Two sliders, one at each end of a 5 mm cross rod, let a hand-steered table move 40 mm either way along 6 mm rails. With the rail's axis as datum, each slider holds a ball bushing of 12 x 19 mm on the rail, and the rod comes in at right angles, 2 mm higher, ending 8 mm inboard. It runs in a deck slot that reaches 17 mm inboard and 9 mm outboard; the deck lies 4.5 to 9.5 mm below the axis and another deck begins 11.5 mm above. Fixed lugs hang in that slot, 60 mm either side of the rail's middle, and are the only stops. A hand pushes with about 10 N; 40 a year.

The block needs two crossing bores and a stop, under light load, so I print it solid in PETG.

It is 24 mm wide, 20 mm long and 16.5 mm high, and clears the slot by 1 mm on each side. The bushing is bonded in a 12.2 mm bore, 19 mm deep, against a 1 mm shoulder. The rod is bonded in a 5.2 mm socket 8.5 mm deep, which leaves 1.4 mm of wall before the bushing.

A 20 mm block would run 50 mm before it met the lugs. So a keel 40 mm long, 12 mm wide and 1.8 mm thick extends 10 mm past each end, down in the slot, and stops the table at 40 mm. That avoids a longer block.

Block and keel share one flat underside, which lies on the bed; the bushing's bore lies across and needs support.

CAD program (build123d, mm):

```python
"""End slider."""

from build123d import *

GLUE = 0.2
LEAD_IN = 0.5
END_PLAY = 0.5
RAIL_AT = 98
RAIL_Z = 95.5
X_TRAVEL, Y_TRAVEL = 50, 40  # the table's travel each way; this slider's, along its rail, is Y_TRAVEL
CROSS_ROD_D = 5
X_ROD_Z = 97.5
X_ROD_END = 90
SLIDER_LENGTH, SLIDER_IN, SLIDER_OUT, SLIDER_BOTTOM = 20, 16, 8, 87
RAIL_BUSHING_D = 12
RAIL_BUSHING_L = 19
CLIP_AT = X_TRAVEL + SLIDER_LENGTH / 2
X, Y, Z = Vector(1, 0, 0), Vector(0, 1, 0), Vector(0, 0, 1)
ON_BASE = (Align.CENTER, Align.CENTER, Align.MIN)
CUT = Mode.SUBTRACT


def place(point, axis=Z, across=None):
    """A place whose own z runs along axis and whose own x runs along across."""
    return Location(Plane(origin=point, z_dir=axis, x_dir=across or (Y if abs(Vector(axis).X) > 0.9 else X)))


def lead_in(diameter):
    """The chamfer at the mouth of a bore that runs along +z."""
    return Solid.make_cone(diameter / 2 + LEAD_IN, diameter / 2 - LEAD_IN, 2 * LEAD_IN)


def slider(rod_z, top, socket_end):
    """The rail runs along y through the origin; the cross rod comes in from -x."""
    with BuildPart() as block:
        with Locations((-SLIDER_IN, 0, SLIDER_BOTTOM - RAIL_Z)):
            Box(SLIDER_IN + SLIDER_OUT, SLIDER_LENGTH, top - SLIDER_BOTTOM, align=(Align.MIN, Align.CENTER, Align.MIN))
        chamfer(block.edges().filter_by(Axis.Y), 1)
        with Locations(place((0, -SLIDER_LENGTH / 2, 0), Y)):
            Cylinder((RAIL_BUSHING_D + GLUE) / 2, RAIL_BUSHING_L, align=ON_BASE, mode=CUT)
            Cylinder(RAIL_BUSHING_D / 2 - 1.5, SLIDER_LENGTH, align=ON_BASE, mode=CUT)  # the bushing stops on this shoulder
            add(lead_in(RAIL_BUSHING_D + GLUE), mode=CUT)
        with Locations(place((-SLIDER_IN, 0, rod_z - RAIL_Z), X, Z)):
            Cylinder((CROSS_ROD_D + GLUE) / 2, socket_end - RAIL_AT + SLIDER_IN + END_PLAY, align=ON_BASE, mode=CUT)
            add(lead_in(CROSS_ROD_D + GLUE), mode=CUT)
            if top < rod_z + CROSS_ROD_D:  # opens a socket that lies close under the top; this slider's stays closed
                Box(SLIDER_LENGTH, 4, socket_end - RAIL_AT + SLIDER_IN + END_PLAY, align=(Align.MIN, Align.CENTER, Align.MIN), mode=CUT)
    return block.part


with BuildPart() as block:
    add(slider(X_ROD_Z, RAIL_Z + SLIDER_OUT, X_ROD_END))
    with Locations((0, 0, SLIDER_BOTTOM - RAIL_Z)):  # this keel runs in the deck's slot and stops on the clips' lugs
        Box(RAIL_BUSHING_D, 2 * (CLIP_AT - Y_TRAVEL), 1.8, align=ON_BASE)

result = block.part
```
